A ray-shaped underwater vehicle needs a nose panel that closes the front of its flooded hull and frames camera, lights and front thrusters; 30 are built a year. In a frame with x from the centre plane, y aft from the mouths of the front ducts and z up from the skids, it must pass a camera bezel of 134 × 84 mm with 38 mm corners at (0, 221), two upright round-ended lights of 104 × 30 mm at (±100, 210), and two duct collars 104 mm across at (±300, 70), all facing straight ahead. The hull's front edge sweeps from y = −103 at the middle to y = 46 beyond x = ±348, and the 3 mm back, side and belly panels must find support behind it, with edges from 9 to 27 mm behind the face; the belly panel is taken off for service.

The panel has to carry the edges of its neighbours, so it is a shallow tray: a face, a bevel 8 mm wide and 7 mm deep, and a lip that runs back under the other panels. The lip ends 40 mm behind the face. That gives the back panel 31 mm of overlap and the edge that lies furthest back 13 mm, save at a gap beside each duct.

It is thermoformed from ASA, which suits 30 a year. Over its 33 mm the lip widens by 1 mm a side towards its open end, about 1.7°, so that the panel leaves its mould. Along the belly it is set in by a further 0.6 mm, as that panel must come off and go on again.

All five openings are cut straight along the hull, the direction in which bezel, lights and ducts point. Lights and collars have 0.6 mm of room all round, the bezel 0.3 mm.

Below and inboard of each duct the lip has a gap of 46 mm. There its outside passes 53.0 mm from the duct's axis, and the opening has a radius of 52.6 mm, so over some 40 mm a lip that ran through would thin from 3 mm to as little as 0.4 mm, which would crack. The gap takes that strip away over the whole depth of the lip, which ends at its full 3 mm on either side. The price is that the belly panel's edge has no support there, and must span the 46 mm from one end of the lip to the other. Below the duct the lip also hangs on the panel's outboard side alone until the side panel is glued to it, so the bare panel must not be lifted there.

CAD program (CadQuery, mm):

```python
"""Face panel."""

import math
import cadquery as cq

SKIN = 3
BOND = 0.1  # adhesive line
FIT = 0.6  # room round what passes through a panel
SECTION = [(0, 291, 1), (62, 287, 1), (123, 274, 0.9), (182, 250, 0.6), (237, 218, 0.3), (287, 179, 0.2), (328, 135, 0.1),
           (356, 96, 0), (370, 66, 0), (372, 42, 0), (361, 20, 0), (341, 7, 0), (315, 4, 0), (289, 8, 0), (265, 23, 0),
           (239, 47, 0), (205, 80, 0), (164, 108, 0), (115, 131, 0), (60, 146, 0), (0, 152, 0)]
CAMBER, CAMBER_Y, CAMBER_R = 9, 170, 3750  # the back is an arc along the hull
BOW = (-103, ((260, 41), (0, 52), (210, -41), (0, 70)))
BEVEL_WIDE, BEVEL_DEEP = 8, 7
LIP, LIP_DRAFT = 40, 1  # the lip of the face lies under the panels
AXIS_Z = 221  # camera and pressure housing
RECESS = (134, 84, 38)
LIGHT_X = 100
LIGHT_Z = 210
LIGHT_W = 26
LIGHT_H = 100
LIGHT_COLLAR = 2
WING_X = 300
WING_Z = 70
COLLAR_D = 104
LIP_GAP, LIP_GAP_AT, LIP_GAP_TURN = (46, 20), (270, 28), 36  # where the duct's opening would leave the lip too thin: size, x and z, and slant


def smooth(ring, times):
    """A closed control polygon refined toward its cubic B-spline."""
    for _ in range(times):
        trios = zip(ring[-1:] + ring[:-1], ring, ring[1:] + ring[:1])
        ring = [p for a, b, c in trios for p in (tuple((u + 6 * v + w) / 8 for u, v, w in zip(a, b, c)), tuple((v + w) / 2 for v, w in zip(b, c)))]
    return ring


RING = smooth(SECTION + [(-x, *rest) for x, *rest in SECTION[-2:0:-1]], 2)
HALF = len(RING) // 2
SOLE = min(range(HALF), key=lambda k: RING[k][1])


def hull_at(k, y, inset=0.0):
    """Point k of the section at y, inset from the outer skin, and the way out of the hull there."""
    camber = CAMBER - (y - CAMBER_Y) ** 2 / (2 * CAMBER_R)
    a, b, c = (cq.Vector(x, y, z + up * camber) for x, z, up in (RING[(k + i) % len(RING)] for i in (-1, 0, 1)))
    way = ((c - b).normalized() + (b - a).normalized()).normalized()
    out, up = cq.Vector(-way.z, 0, way.x), RING[k % len(RING)][2]
    slope = -out.z * up * (y - CAMBER_Y) / CAMBER_R
    return b - out * (inset * math.hypot(1, slope)), out


def arcs(ring, span=16):
    """A closed line through points, as a chain of tangent splines."""
    at = lambda k: ring[k % len(ring)]
    way = lambda k: (at(k + 1) - at(k - 1)) * (2 / 3) - (at(k + 2) - at(k - 2)) * (1 / 12)
    return [cq.Edge.makeSpline([at(k + i) for i in range(0, span + 1, 2)], tangents=[way(k), way(k + span)], parameters=list(range(0, span + 1, 2)), scale=False)
            for k in range(span // 2, len(ring), span)]


def plan(depth, steps=40):
    """Each arc or line of half the bow's plan, at a depth inside it, as points (x, y, heading)."""
    start, legs = BOW
    x, y, heading, out = 0, 0, 0, []
    for radius, amount in legs:
        turn, leg = math.radians(amount) if radius else 0, []
        for i in range(steps + 1):
            h = heading + turn * i / steps
            if radius:
                r = math.copysign(radius, turn)
                u, v = x + r * (math.sin(h) - math.sin(heading)), y - r * (math.cos(h) - math.cos(heading))
            else:
                u, v = x + amount * i / steps * math.cos(h), y + amount * i / steps * math.sin(h)
            leg.append((u - depth * math.sin(h), start + v + depth * math.cos(h), h))
        x, y, heading = u, v, h
        out.append(leg)
    return out


def plan_at(depth, x):
    """y and heading of the plan at x."""
    run = [p for leg in plan(round(depth, 1)) for p in leg[:-1]]
    i = next((i for i, p in enumerate(run) if p[0] > abs(x)), len(run) - 1)
    t = (abs(x) - run[i - 1][0]) / (run[i][0] - run[i - 1][0])
    return tuple(u + (v - u) * t for u, v in zip(run[i - 1][1:], run[i][1:]))


def behind(depth):
    """The upright prism of all that lies deeper in the hull than the plan."""
    legs = [[(x, y) for x, y, _ in leg] for leg in plan(depth, 2)]
    left = [[(-x, y) for x, y in leg[::-1]] for leg in legs[:0:-1]]
    legs = left + [[left[-1][-1], legs[0][0], legs[0][-1]]] + legs[1:]
    far = BOW[0] + 1000
    outline = cq.Workplane("XY", origin=(0, 0, -50)).moveTo(*legs[0][0])
    for a, b, c in legs:
        if math.hypot(a[0] + c[0] - 2 * b[0], a[1] + c[1] - 2 * b[1]) < 1e-6:
            outline = outline.lineTo(*c)
        else:
            outline = outline.threePointArc(b, c)
    return outline.lineTo(legs[-1][-1][0], far).lineTo(legs[0][0][0], far).close().extrude(450)


def rim(place):
    """A closed line round the face; place gives each point's inset and depth from how sharply skin and face meet there."""
    points = []
    for k in range(len(RING)):
        y, heading = plan_at(0, RING[k][0])
        under = min(k, len(RING) - k) - SOLE
        point, out = hull_at(k, y)
        square = (out - cq.Vector(0, (hull_at(k, y + 1)[0] - point).dot(out), 0)).normalized()
        inset, depth = place(square.dot(cq.Vector(math.copysign(math.sin(heading), point.x), -math.cos(heading), 0)))
        inset += FIT * min(max(under / 4, 0), 1)  # the belly comes off, so it has play on the lip
        for _ in range(3):
            point = hull_at(k, y, inset)[0]
            y = plan_at(depth, point.x)[0]
        points.append(cq.Vector(point.x, y, point.z))
    return points


def cap_body(wall=0.0):
    """Face as a solid with its bevelled border and lip; with wall, the room inside it."""
    root = SKIN + BOND + LIP_DRAFT

    def bevel(meet):
        return 1 + wall * math.sqrt(BEVEL_WIDE ** -2 + BEVEL_DEEP ** -2 + 2 * meet / BEVEL_WIDE / BEVEL_DEEP)

    def along_lip(meet, share):
        start = BEVEL_DEEP * (bevel(meet) - wall / BEVEL_WIDE)
        depth = start + share * (LIP + 4 + wall - start)
        return root + wall - (LIP_DRAFT + wall / 10) * (depth - start) / (LIP - start), depth  # the lip thins in the draw

    def border(meet):
        depth = wall - 1.5
        return root + BEVEL_WIDE * (bevel(meet) - depth / BEVEL_DEEP), depth

    rings = [rim(border), rim(lambda meet: along_lip(meet, 0)), rim(lambda meet: along_lip(meet, 1))]
    ends = [[cq.Vector(p.x, BOW[0] + reach, p.z) for p in ring] for ring, reach in ((rings[0], -20), (rings[-1], 520))]
    loops = [arcs(ring) for ring in (ends[0], *rings, ends[1])]
    sides = [cq.Face.makeRuledSurface(a, b) for near, far in zip(loops, loops[1:]) for a, b in zip(near, far)]
    caps = [cq.Face.makeFromWires(cq.Wire.assembleEdges(loop)) for loop in (loops[0], loops[-1])]
    body = cq.Solid.makeSolid(cq.Shell.makeShell([caps[0], *sides, caps[1]])).fix()
    return cq.Workplane(obj=body).intersect(behind(wall))


SIDES = (1, -1)

openings = (
    cq.Sketch()
    .push([(0, AXIS_Z)])
    .rect(RECESS[0] + FIT, RECESS[1] + FIT)
    .reset()
    .vertices()
    .fillet(RECESS[2] + FIT / 2)
    .reset()
    .push([(side * LIGHT_X, LIGHT_Z) for side in SIDES])
    .slot(LIGHT_H - LIGHT_W, LIGHT_W + 2 * (LIGHT_COLLAR + FIT), 90)
    .reset()
    .push([(side * WING_X, WING_Z) for side in SIDES])
    .circle(COLLAR_D / 2 + FIT)
    .reset()
)
for side in SIDES:
    openings = openings.push([(side * LIP_GAP_AT[0], LIP_GAP_AT[1])]).rect(*LIP_GAP, -side * LIP_GAP_TURN).reset()

face = (
    cap_body()
    .cut(cap_body(SKIN))
    .cut(behind(LIP))
    .cut(cq.Workplane("XZ", origin=(0, -120, 0)).placeSketch(openings).extrude(-220))
)

result = face
```
